This hollow shaft turns the arm turret of a vacuum robot and brings the motion up through a magnetic fluid seal.

Heights from the upper face of the main bearing:

- Main bearing, 60 mm bore, 13 mm wide, below 0. It alone locates the shaft and is held by an M60 × 2 lock nut, 16 mm wide, from below.
- Seal from 0 to 20: its pole rings have a 68.1 mm bore, and their flux must close through the shaft.
- Turret at 33: a 68 mm recess, 2 mm deep, and six M5 screws on a 55 mm circle that reach 8 mm in.
- Inside, from the top: two bearings of 42 mm outside diameter and a seal between them, 34 mm in all. Their shaft has a 33 mm collar, 3 mm high, under the lower bearing and is 25 mm thick below that.
- Drive hub: a collet that closes on 36 mm, from -195 to -181.
- Torque: 50 N m at peak. Wafers sit 700 mm out and must land within 0.2 mm.
- Vacuum above the seal, air below; 80 °C bakes.
- 150 a year.

The seal settles the material: its flux has to pass through the shaft, so ordinary austenitic stainless steel won't do. 17-4PH is magnetic and resists the process gas. The shaft is turned from aged bar, stress relieved, and ground where hub, bearing and seals sit.

The seal land is 67.98 mm, which leaves the fluid a gap of 0.06 mm a side. Its lower edge is the shoulder that the lock nut pulls the main bearing against.

The head is bored to 42 mm, 34 mm deep, for the inner bearings and their seal. A 38 mm step below clears the other shaft's collar, and from there a 27 mm bore clears that shaft by 1 mm a side.

The foot is a plain ground seat, 24 mm long. A keyway with 0.02 mm of play at 18 mm radius would let the wafer move 0.02 × 700/18 = 0.8 mm. The foot is also the thinnest section: 50,000 × 18/112,700 = 8 MPa.

CAD program (build123d, mm):

```python
"""Turn shaft. z = 0 is the end of its foot, and the main bearing's upper face lies at z = 201.
The heights in the constants count from the bottom of the robot, 292 below the foot."""

import math
from build123d import *

MAIN_BEARING, MAIN_BEARING_Z = dict(bore=60, outside=90, width=13, pitch=74.2, roller=4.9), 480
POLE_H = 8
MAGNET_H = 4
SEAL_H = 2 * POLE_H + MAGNET_H
TURN_SEAL = (68, 84)
OUTER_SEAL = (30, 42)
OUTER_BEARING_W = 7
TURN_SHAFT_D, TURN_SHAFT_TUBE, TURN_SHAFT_BORE, TURN_SHAFT_Z, TURN_SHAFT_SEAT, TURN_SHAFT_CIRCLE, TURN_SHAFT_THREAD = 36, 38, 27, (292, 526), 24, 55, 9.5
MAIN_THREAD_Z = (462, 477)
MAIN_RELIEF = (57, 4)
SHAFT_PLAY = 0.02  # a shaft is so much under the bores on it
COARSE = {1.6: 0.35, 2: 0.4, 3: 0.5, 4: 0.7, 5: 0.8, 6: 1, 10: 1.5}
CUT = Mode.SUBTRACT


def circle(d, count, start=0):
    return [(d / 2 * math.cos(a), d / 2 * math.sin(a)) for a in (math.radians(start + 360 * k / count) for k in range(count))]


def above(points, z):
    """Mouths of holes, or seats of screws, on a face that looks up."""
    return [Pos(x, y, z) for x, y in points]


def turned(profile, zero=0, mode=Mode.ADD):
    """Revolves (diameter, height) about z; a third size is the radius of that corner. The height zero becomes z = 0."""
    with BuildSketch(Plane.XZ, mode=Mode.PRIVATE) as section:
        Polygon(*[(d / 2, z - zero) for d, z, *_ in profile], align=None)
        for d, z, r in (corner for corner in profile if len(corner) > 2):
            fillet(section.vertices().sort_by_distance((d / 2, z - zero))[0], r)
    revolve(section.sketch, Axis.Z, mode=mode)


def tap(mouths, m, depth):
    """A blind thread; its core hole runs two pitches further."""
    with BuildPart(mode=Mode.PRIVATE) as hole:
        core, end = m - COARSE[m], -depth - 2 * COARSE[m]
        turned([(0, 0), (m, 0), (m, -depth), (core, -depth), (core, end), (0, end - 0.3 * core)])
    with Locations(*mouths):
        add(hole.part, mode=CUT)


TURN_SHAFT_SCREWS = circle(TURN_SHAFT_CIRCLE, 6, 30)
MAIN_BEARING_TOP = MAIN_BEARING_Z + MAIN_BEARING["width"]
OUTER_STACK_Z = TURN_SHAFT_Z[1] - SEAL_H - 2 * OUTER_BEARING_W  # a bearing, the seal, a bearing

z0, top = TURN_SHAFT_Z
end, journal, land, bore, room = TURN_SHAFT_D - SHAFT_PLAY, MAIN_BEARING["bore"], TURN_SEAL[0] - SHAFT_PLAY, TURN_SHAFT_BORE, OUTER_SEAL[1]
(thread_end, run_out), (relief, relief_w) = MAIN_THREAD_Z, MAIN_RELIEF
with BuildPart() as shaft:
    turned([(bore, z0), (end - 1, z0), (end, z0 + 0.5), (end, z0 + TURN_SHAFT_SEAT), (TURN_SHAFT_TUBE, z0 + TURN_SHAFT_SEAT), (TURN_SHAFT_TUBE, thread_end),
            (journal - 3, thread_end), (journal, thread_end + 1.5), (journal, run_out), (relief, run_out), (relief, run_out + relief_w), (journal, run_out + relief_w),
            (journal, MAIN_BEARING_TOP), (land - 1, MAIN_BEARING_TOP), (land, MAIN_BEARING_TOP + 0.5), (land, top - 0.5), (land - 1, top), (room + 1, top),
            (room, top - 1), (room, OUTER_STACK_Z), (room - 4, OUTER_STACK_Z), (room - 4, OUTER_STACK_Z - 5), (bore, OUTER_STACK_Z - 5)], z0)
    tap(above(TURN_SHAFT_SCREWS, top - z0), 5, TURN_SHAFT_THREAD)

result = shaft.part
```
